- Carries the eight small wheels on which a robot's right main track runs. 100 a year.
- Datum: the drive sprocket's axis; x forward, y up, z outward from the robot's middle.
- Wheels: 40 mm across and 82 mm wide, at y = -134 and x = -150 to -465 every 45 mm, centred at z = 219.5. Their axles are 83 mm long between end faces, with an M6 thread in each end.
- Side plate: outer face at z = 167, lower edge at y = -127, so that the heads of the inner axle screws lie free below it; with clearance holes for M8 at y = -118 and x = -172.5 to -442.5 every 45 mm. The screws come from inside and reach 10 mm past that face.
- A cover flange ends above at y = -97.
- The belt lies from z = 168.5 to 270.5. Its teeth reach up to y = -154, and a 10 mm rib in its middle to -146.
- A swinging arm passes at z = 279.
- Load: 2,800 N on any one wheel, when a rock lifts the robot there.
- Mud, grit and water.

A rock under one wheel puts 2,800 N far out from the side plate, so I hold every axle at both ends. The rail is a channel, open downward, milled from 6061-T6: an 11 mm inner wall, a 7 mm web over the wheels and an 8 mm outer wall. Machining keeps eight pairs of axle holes in line in one clamping.

If the outer wall takes half the load, the web bends with 1,400 N x 87 mm. Spread over two wheel pitches, that is about 165 MPa. At an end wheel only 60 mm of web helps, and it rises to about 250 MPa, still below the alloy's yield of some 275. The clamped axles close the frame and lower it further.

The inner wall gives the M8 screws their thread. It rises to y = -98, just under the cover. The web clears the wheels by 3 mm. Shallow scallops thin the outer wall to 6 mm at the axle screws, so their heads stay within the belt's edge.

The model, in OpenSCAD:

```openscad
// Right bogie rail.

$fn = 96;

MAIN_MID = 219.5;
TOOTH_R = 154;
ROLLER_D = 40;
ROLLER_PITCH = 45;
ROLLER_SPAN = 83;
ROLLER_R = TOOTH_R - ROLLER_D / 2;
BOGIES = [for (k = [0:7]) [-150 - ROLLER_PITCH * k, -ROLLER_R]];
RAIL_SCREWS = [for (k = [0:6]) [BOGIES[k][0] - ROLLER_PITCH / 2, -118]];
RAIL_TOP = -104;
RAIL_HEEL = -98;
PLATE_OUT = 167;
eps = 0.01;

inner = MAIN_MID - ROLLER_SPAN / 2;
outer = MAIN_MID + ROLLER_SPAN / 2;

module rect(x0, x1, y0, y1, radius = 0) {
    offset(r = radius) offset(delta = -radius)
        translate([x0, y0]) square([x1 - x0, y1 - y0]);
}

module discs(diameter, points) {
    for (p = points) translate(p) circle(d = diameter);
}

module slab(z0, z1) {
    translate([0, 0, z0]) linear_extrude(z1 - z0) children();
}

difference() {
    union() {
        slab(PLATE_OUT, inner)
            rect(BOGIES[7][0] - 15, BOGIES[0][0] + 15, -ROLLER_R - 10, RAIL_HEEL, 5);
        slab(inner, outer + 8)
            rect(BOGIES[7][0] - 15, BOGIES[0][0] + 15, -ROLLER_R - 10, RAIL_TOP, 5);
    }
    slab(inner, outer) rect(-500, -100, -150, RAIL_TOP - 7);

    // scallops over the wheels
    slab(outer + 6, outer + 8 + eps) {
        discs(ROLLER_D - 4, BOGIES);
        rect(-500, -100, -150, -ROLLER_R + 6);
    }

    slab(outer + 6 - 110, outer + 6 + eps) discs(6.5, BOGIES);
    slab(PLATE_OUT - eps, inner + eps) discs(8, RAIL_SCREWS);
}
```
